Each rigid leg of a toy robot has a sloping strut that should look as if it had a coil spring in it. This piece is that spring; it bears no working load, only a child's pinch. The strut is a tube of 14.6 mm outside and 11.4 mm inside diameter, made in two halves that close round the piece, and it is interrupted for 24.2 mm. From the middle of that gap the tube's bore is free for at least 23 mm each way. Dry indoor use, 80,000 pieces a year.

A real coil would have to be held at both ends and could trap a finger or hair, so I mould a ribbed sleeve in ABS. Seven rounded ribs at 3.43 mm pitch fill the gap with about 0.2 mm to spare at each end. They stand out to 14 mm, just inside the strut's 14.6 mm.

At each end an 11.2 mm spigot goes 10 mm into the strut, with 0.1 mm of play all round, so the closing halves trap it without a screw. The ribs are plain rings and not a helix, so a mould that parts through the axis releases them. A bore from 6.8 to 8 mm, tapered for its side core, keeps the spigot walls between 1.6 and 2.2 mm and spares them sink marks. The ribs are thicker, 3.2 to 3.4 mm from the bore to their crests, and can sink a little; I'll look for that on the first mouldings and have them packed longer if it shows.

The part in build123d (millimetres):

```python
"""Mock spring. A ribbed sleeve along y, with a spigot at each end."""

from build123d import *

WALL = 1.6
PLAY = 0.1
STRUT_R = 7.3
SPRING_L = 24
SPRING_R = 7
SPRING_RIBS = 7
SPRING_SPIGOT = 10

pitch, spigot, end = SPRING_L / SPRING_RIBS, STRUT_R - WALL - PLAY, SPRING_L / 2 + SPRING_SPIGOT
with BuildPart() as part:
    with BuildSketch():
        Polygon((3.4, -end), (spigot - 0.4, -end), (spigot, 0.5 - end), (spigot, end - 0.5), (spigot - 0.4, end), (4, end), align=None)
        with Locations(*((spigot - 0.4, (k + 0.5) * pitch - SPRING_L / 2) for k in range(SPRING_RIBS))):
            Ellipse(SPRING_R - spigot + 0.4, pitch / 2 - 0.1)
        Polygon((0, -end), (3.4, -end), (4, end), (0, end), align=None, mode=Mode.SUBTRACT)
    revolve(axis=Axis.Y)

result = part.part
```
